This is one of two side members, 609.6 mm long and 88.9 mm high, that carry the four decks of an unpowered ball transfer table; 2,000 are needed a year for dry and damp warehouses. Measured up from its underside, each deck hangs on two 5/16 in bolts with 7.94 mm square necks, 38.1 mm apart at 73 mm, with spare round fixings 114.3 mm apart at 73.4 mm; deck centres are 152.4 mm apart, and rollers on 7/16 in hexagon axles, 76.2 mm apart at 71.1 mm, may replace a deck. Floor supports below (533.4 mm apart) and guides above (304.8 mm apart) take 3/8 in bolts 18 mm outside the deck-side face, where the rail may reach out 45 mm, and the worst box puts 1,335 N on it between the supports. A 3 mm coupler plate, 32 mm wide and 77 mm high, is welded to the web between the flanges, flush with each end.

The bolts above and below call for flanges, and the decks need a flat face, so the rail is a channel with its flanges pointing away from the decks. It is laser cut from 3 mm S235 and bent twice at one inside radius of 3 mm, then powder coated once its coupler plates are welded in.

Bending is mild: 1,335 N midway over 533.4 mm gives 178 N m, about 16 MPa in this section.

The square holes are 8.7 mm, which leaves room for powder round the 7.94 mm necks. They are set 0.38 mm high, so that a neck lying on the hole's floor has its axis at 73 mm. The hexagons are 11.6 mm across flats and end 6 mm, two thicknesses, below the upper bend. The 12.7 mm spare holes come within 3.2 mm of it and may pull slightly. The flange holes are 11.1 mm, and the flanges' corners are rounded.

CAD program (CadQuery, mm):

```python
"""Side rail. The web's outer face is x = 0; the flanges point to +x."""

import math

import cadquery as cq

LENGTH = 609.6
RAIL_H = 88.9
RAIL_W = 34.9
RAIL_T = 3
RAIL_R = 3  # inside bend radius
RAIL_CORNER = 1.5  # on the flanges' tips
PROUD = 6.35  # the conveying plane, above the rails
ROLLER_D = 48.3  # the 1.9 in roller that can take a deck's place
AXLE_AF = 11.6  # across flats: hexagon holes for the rollers' 7/16 in axles
AXLE_PITCH = 76.2
AXLE_COUNT = round(LENGTH / AXLE_PITCH)
AXLE_Z = RAIL_H + PROUD - ROLLER_D / 2  # rollers lie level with the balls
SPARE_HOLE = 12.7  # for the decks' spare fixings
FLANGE_HOLE = 11.1  # for 3/8 in bolts
FLANGE_HOLE_X = 18  # from the web's outer face
GUARD_SPAN = 304.8  # between the top flange's holes
LEG_SPAN = 533.4  # between the lower flange's holes, for floor supports
PANS = 4  # the decks
PAN_PITCH = LENGTH / PANS
TAB_SLOT_SPAN = 114.3
BOLT_D = 7.94
BOLT_SPAN = 38.1
BOLT_Z = 73
RAIL_SQUARE = 8.7  # 11/32 in, with room for the powder coat
RAIL_SQUARE_Z = BOLT_Z + (RAIL_SQUARE - BOLT_D) / 2

inside = (
    cq.Workplane("XY", origin=(RAIL_T, 0, RAIL_T))
    .box(RAIL_W, LENGTH, RAIL_H - 2 * RAIL_T, centered=(False, True, False))
    .edges("|Y and <X")
    .fillet(RAIL_R)
)
rail = (
    cq.Workplane("XY")
    .box(RAIL_W, LENGTH, RAIL_H, centered=(False, True, False))
    .edges("|Y and <X")
    .fillet(RAIL_R + RAIL_T)
    .cut(inside)
    .edges("|Z and >X")
    .fillet(RAIL_CORNER)
)

axle_r = AXLE_AF / math.sqrt(3)  # to the hexagon's corners
hexagon = [
    (axle_r * math.cos(math.radians(a)), axle_r * math.sin(math.radians(a)))
    for a in range(0, 360, 60)
]
axle_holes = (
    cq.Workplane("YZ", origin=(0, 0, AXLE_Z))
    .placeSketch(
        cq.Sketch()
        .rarray(AXLE_PITCH, 1, AXLE_COUNT, 1)
        .polygon(hexagon + hexagon[:1])
    )
    .extrude(RAIL_T)
)
pan_centres = [(i - (PANS - 1) / 2) * PAN_PITCH for i in range(PANS)]
bolt_holes = (
    cq.Workplane("YZ", origin=(0, 0, RAIL_SQUARE_Z))
    .pushPoints([(y + s * BOLT_SPAN / 2, 0) for y in pan_centres for s in (-1, 1)])
    .rect(RAIL_SQUARE, RAIL_SQUARE)
    .extrude(RAIL_T)
)
spare_holes = (
    cq.Workplane("YZ", origin=(0, 0, RAIL_SQUARE_Z))
    .pushPoints([(y + s * TAB_SLOT_SPAN / 2, 0) for y in pan_centres for s in (-1, 1)])
    .circle(SPARE_HOLE / 2)
    .extrude(RAIL_T)
)
rail = rail.cut(axle_holes).cut(bolt_holes).cut(spare_holes)

for z, span in ((0, LEG_SPAN), (RAIL_H - RAIL_T, GUARD_SPAN)):
    rail = rail.cut(
        cq.Workplane("XY", origin=(FLANGE_HOLE_X, 0, z))
        .rarray(1, span, 1, 2)
        .circle(FLANGE_HOLE / 2)
        .extrude(RAIL_T)
    )

result = rail
```
